Two of these hold the fixed end of a push-rod actuator inside a steel housing, one on each side of its eye.

Measured from the pin's axis:
- The pin is 7.95 mm and must pass through both pieces in line.
- The pair's inner faces are 21 mm apart. The pin's clips leave 3.4 mm outside each inner face.
- A steel box tube, 20 mm wide and 10 mm high, lies crosswise on the floor in front. Its rear face is 3 mm ahead of the axis and its top 8 mm below it.
- The floor is 1.5 mm steel with its upper face 18 mm below the axis; it may be slotted.
- The actuator's gearcase begins 10 mm behind the axis.
- The housing's side walls, 152 mm apart, each have a vent 9.5 mm high in line with the axis.
- Each piece takes 860 N, either way along a line 18 degrees from level.

Quantity: 3,000 a year.

Everything lies in one plane, so a flat piece laser cut from 3 mm S235 does it. The thickness fits the 3.4 mm inside the clips, and the steel welds to tube and floor.

The eye has an 8 mm radius round the 8 mm hole, leaving 4 mm of metal. At 860 N that is 860 / (2 x 4 x 3) = 36 MPa beside the hole, and the same as bearing pressure on the pin. The edge also stays 2 mm ahead of the gearcase.

A hook reaches 12 mm over the tube's top, and a leg 10.9 mm long stands behind the tube in a slot of the floor. Hook and slot place the piece before welding. A push to the front bears on the tube; a pull to the rear goes through the welds and the slot.

Welding would draw two finished holes out of line. The pair is therefore drilled and reamed together afterwards, to 8 mm, through the vents in the walls. The program shows this finished hole; the laser leaves it out.

CAD program (build123d, mm):

```python
"""Anchor ear. It hooks over the bearer, which is the box tube, and its leg stands in a slot of the floor. The pin's axis is at x = -213, z = 23.5, and the front is toward -x"""

from math import asin, atan2, cos, degrees, dist, radians, sin
from build123d import *

THIN = 1.5
SHEET = 2
PLATE = 3
PIN = 8
FOOT_H = 2
FLOOR_Z = FOOT_H + SHEET
FLOOR_TOP = FLOOR_Z + THIN
VENT_Z = 42
VENT_PITCH = 18.5
ANCHOR = (-213, VENT_Z - VENT_PITCH)  # the actuator's fixed eye: drill, reamer and pin reach it through the lowest vents
ANCHOR_R = 8
BEARER = (20, 10)
BEARER_X = -226


def polar(r, angle, about=(0, 0)):
    return about[0] + r * cos(radians(angle)), about[1] + r * sin(radians(angle))


def belt(wheels, closed=True):
    """The lines and arcs of a belt round wheels (x, y, radius); a negative radius turns right."""
    spans = []
    for a, b in zip(wheels, wheels[1:] + wheels[:1] * closed):
        slant = max(-1, min(1, (b[2] - a[2]) / dist(a[:2], b[:2])))
        heading = degrees(atan2(b[1] - a[1], b[0] - a[0]) - asin(slant))
        leave, meet = polar(a[2], heading - 90, a), polar(b[2], heading - 90, b)
        if dist(leave, meet) < 0.001:
            leave = meet = leave if b[2] else meet
        spans.append((leave, meet, polar(1, heading)))
    edges = []
    for (leave, meet, way), following in zip(spans, spans[1:] + [spans[0] if closed else None]):
        if leave != meet:
            edges.append(Edge.make_line(leave, meet))
        if following and meet != following[0]:
            edges.append(Edge.make_tangent_arc(meet, way, following[0]))
    return edges


def enclosed(wheels):
    face = Face(Wire(belt(wheels)))
    return face if face.normal_at().Z > 0 else -face


EAR_LEG = (BEARER_X + BEARER[0] / 2 + 0.1, ANCHOR[0] + ANCHOR_R)

(front, back), toe, foot, top = EAR_LEG, BEARER_X - 2, FLOOR_Z + 0.3, FLOOR_TOP + BEARER[1]
with BuildPart() as ear:
    with BuildSketch(Plane.XZ):
        add(enclosed([(front, foot, 0), (back, foot, 0), (*ANCHOR, ANCHOR_R), (toe, top + THIN, 0), (toe, top, 0), (front, top, 0)]))
        with Locations(ANCHOR):
            Circle(PIN / 2, mode=Mode.SUBTRACT)
    extrude(amount=PLATE)

result = ear.part
```
